Background: a 56 kg tracked robot has a small free-running roller on each side behind its stern, which meets the ground when the nose rears up. One axle carries both.

Requirements, measured from the robot's middle plane:
- Two support arms, 6 mm thick, with their inner faces at 68 mm on each side and 8 mm holes in line. The axle also keeps them apart.
- A roller outside each arm, 10 mm wide with an 8.1 mm bore, which must spin freely.
- Each roller is kept on by a 15 mm washer and an M5 × 8 screw.
- Load: half the robot's weight, 275 N, on each roller.
- Mud, rain and road salt.
- Yearly need: 60.

Both rollers and the spacing of the arms can come from one turned bar. The middle is 12 mm thick and 136 mm long, so its shoulders hold the arms apart. Beyond them, 7.96 mm journals pass through the arms and carry the rollers.

Each journal is 16.8 mm long: 6 for the arm, 10 for the roller and 0.8 of end play. The washer therefore clamps against the axle's end and leaves the roller free.

The M5 threads are 13 mm deep and reach into the arm, so the section at the arm's outer face is a tube. The roller's middle is 5.4 mm away: 275 × 5.4 = 1,490 N mm on 42 mm³, or 36 MPa. That is low for 316 stainless, which I chose because it resists road salt and needs no coating on a running surface. 303 stainless turns more cleanly and is as strong, but its sulphur lets salt pit it, above all in the wet gaps under the rollers and in the arms. 316 turns more slowly, which matters little at 60 a year.

CAD program (build123d, mm):

```python
"""Tail axle, turned from 316 stainless steel."""

from build123d import *

BOX = (136, 106, 28)
TAIL_T = 6
ROLLER_W = 10
Z = Vector(0, 0, 1)


def holes(mouths, d, depth, way=Z, lead_in=0):
    """Holes from their mouths along way; a mouth given as (x, y) lies on z = 0."""
    planes = [Plane(Vector(mouth), z_dir=way) for mouth in mouths]
    add([Solid.make_cylinder(d / 2, depth, plane) for plane in planes], mode=Mode.SUBTRACT)
    if lead_in:
        add([Solid.make_cone(d / 2 + lead_in, d / 2, lead_in, plane) for plane in planes], mode=Mode.SUBTRACT)


def outline(points, radius=0):
    with BuildSketch() as sketch:
        area = sum(a[0] * b[1] - a[1] * b[0] for a, b in zip(points, [*points[1:], points[0]]))
        Polygon(*(points if area > 0 else points[::-1]), align=None)
        if radius:
            fillet(sketch.vertices(), radius)
    return sketch.sketch


def stepped(outside, inside=(), start=0, edge=0.5):
    """Half section of a turned piece along z, from steps (diameter, z of its end), with lead-in chamfers at both ends."""
    def side(steps, sign):
        points, z = [], start
        for d, end in steps:
            points += [(d / 2, z), (d / 2, end)]
            z = end
        (r0, z0), (r1, z1) = points[0], points[-1]
        first = [(r0 - sign * edge, z0), (r0, z0 + edge)] if r0 and edge else [points[0]]
        last = [(r1, z1 - edge), (r1 - sign * edge, z1)] if r1 and edge else [points[-1]]
        return first + points[1:-1] + last
    return Plane.XZ * outline(side(outside, 1) + side(inside or [(0, outside[-1][1])], -1)[::-1])


half, end = BOX[0] / 2, BOX[0] / 2 + TAIL_T + ROLLER_W + 0.8
with BuildPart() as part:
    revolve(stepped([(7.96, -half), (12, half), (7.96, end)], start=-end, edge=0.3))
    for s in (-1, 1):
        holes([(0, 0, s * end)], 5, 13, -s * Z)

result = part.part
```
